Small openings in a carrier's side panels give access to lifting points and a hand pump. Each wants a lid level with the 2 mm skin.

Four openings are 205 wide, end at 140 above the floor and are open below, where a bumper's top lies at 68. The fifth is 205 × 72. In all of them the screw points are 84 to either side of the middle; in the four they are 102 above the floor, and in the fifth 2 below its centre.

M6 screws with 10.5 mm heads, 3.3 high, seat on small backing plates, 28 square, joined to the lid's rear. Behind the middle of the four, a steel socket starts 3 below the skin's outer face. One lid should fit everywhere; 1000 a year.

With only 3 mm to the lifting socket, the lid is a flat 2 mm sheet of DC01, the skin's own thickness, and stays 1 clear of it. It is laser-cut, deburred in the drum, and coated once its backing plates are on.

At 203 × 70 it leaves 1 mm at each side and at the top of every opening. In the open-bottomed ones it reaches down to 69, just above the bumper. The outline sits 2 above the line of the screws, which suits both kinds of opening.

Two 20 mm holes at ±84 let the screw heads drop through the sheet onto the backing plates. The heads then stand out by 1.3 instead of 3.3. Corners are rounded by 3.

The model, in build123d:

```python
"""Hatch."""

from functools import cache
from build123d import *

def grid(xs, ys):
    return [(x, y) for x in xs for y in ys]


def pm(*values):
    """Each value on both sides of zero."""
    return [side * v for v in values for side in (-1, 1)]


SHEET = 2
SKIRT_Z = 69
SEAM_SINK_D = 20
HATCH_W = 205
HATCH_TOP = 140
HATCH_SCREW = 84
HATCH_SCREW_Z = 102
HATCH_H, HATCH_RISE = HATCH_TOP - 1 - SKIRT_Z, (SKIRT_Z + HATCH_TOP - 1) / 2 - HATCH_SCREW_Z  # its middle lies this far above its screws
CUT = Mode.SUBTRACT


def holes(d, at):
    with Locations(*at):
        Circle(d / 2, mode=CUT)


@cache
def make_hatch():
    with BuildPart() as p:
        with BuildSketch():
            with Locations((0, HATCH_RISE)):
                RectangleRounded(HATCH_W - 2, HATCH_H, 3)
            holes(SEAM_SINK_D, grid(pm(HATCH_SCREW), [0]))
        extrude(amount=SHEET)
    return p.part


result = make_hatch()
```
